We need the beam that carries the deck of a 10 t rail cart across to its two main beams. Measure from the deck's underside and the cart's centre line.

The main beams' upright faces are 1,592 mm apart and 200 mm deep. Four upright flats, 20 mm thick and 120 mm deep, stiffen the deck at 150 and 450 mm each side of the centre line. They end at your beam, from both sides, and are cut to suit it. A steel cable tube of 33.7 mm passes through 70 mm off the centre line, on the right as seen from the cart's nearer end, 80 mm down.

At two of the four places a 340 mm wheel turns below. Its axis is 360 mm down and 95 mm short of your beam's nearer face.

The worst load is 56 kN, possibly all at mid-length. The neighbours are all mild steel. We build 480 a year.

The beam has to carry 56 kN over 1,592 mm and stay clear of the wheel. At its nearer face the wheel's rim is 360 - √(170² - 95²) = 219 mm below the deck. A depth of 200 mm, equal to the main beams', leaves 19 mm.

I take an S235 channel, 200 x 90 mm with 16 mm walls, sawn square to 1,592 mm so that it fits between the main beams' faces. Standard rolled channels of this height have thinner webs, so it is welded from three 16 mm plates. The butt welds are 8 mm deep, laid from the back and ground flush, which keeps the inside corners clear for the flats. Its section modulus is 308 cm³. With the whole load at mid-length the moment is 22.3 kN m and the stress 72 MPa, under a third of yield.

A channel gives the flats a plain back to butt against on one side and an open side to reach into on the other. The tube's hole is 36 mm. A 34 mm hole would be too tight: tubes of this size are made to ±0.5 mm, so one may measure 34.2 mm and not go in. I ask the designers of the other beams on the tube for the same 36 mm, so that the tube slides through them all before welding. The hole lies 20 mm above the beam's mid-height, where it takes about 1% of the stiffness.

CAD program (CadQuery, mm):

```python
"""Cross beam.

x = 0 is the cart's centre line, and y = 0 the beam's mid-height, 100 mm below the deck's underside; y points up.
The back, on z = 0, faces the cart's middle.
"""

import cadquery as cq

TREAD_D, FLANGE_D = 300, 340
RAIL_Z = (FLANGE_D - TREAD_D) / 2
DECK_T = 10
DECK_H = 520
BEAM_H = 200
BEAM_TOP = RAIL_Z + DECK_H - DECK_T
BEAM_Z = BEAM_TOP - BEAM_H / 2
MAIN_Y, MAIN_FLANGE, MAIN_WALL = 796, 90, 16  # main and cross beams
CONDUIT_HOLE = 36  # a 33.7 mm conduit may measure 34.2 mm
SIGNAL_Y, SIGNAL_Z = 70, 450  # where the conduits pass the cross beams; they hold no single core
UP = (True, True, False)
CONDUIT_HOLES = [(s * SIGNAL_Y, SIGNAL_Z - BEAM_Z) for s in (1, -1)]


def channel(length, depth, flange, wall):
    """A channel along x, its back on z = 0."""
    inside = cq.Workplane("XY", origin=(0, 0, wall)).box(length, depth - 2 * wall, flange, centered=UP)
    return cq.Workplane("XY").box(length, depth, flange, centered=UP).cut(inside)


beam = (
    channel(2 * MAIN_Y, BEAM_H, MAIN_FLANGE, MAIN_WALL)
    .pushPoints(CONDUIT_HOLES[:1])
    .circle(CONDUIT_HOLE / 2)
    .cutBlind(MAIN_WALL)
)

result = beam
```
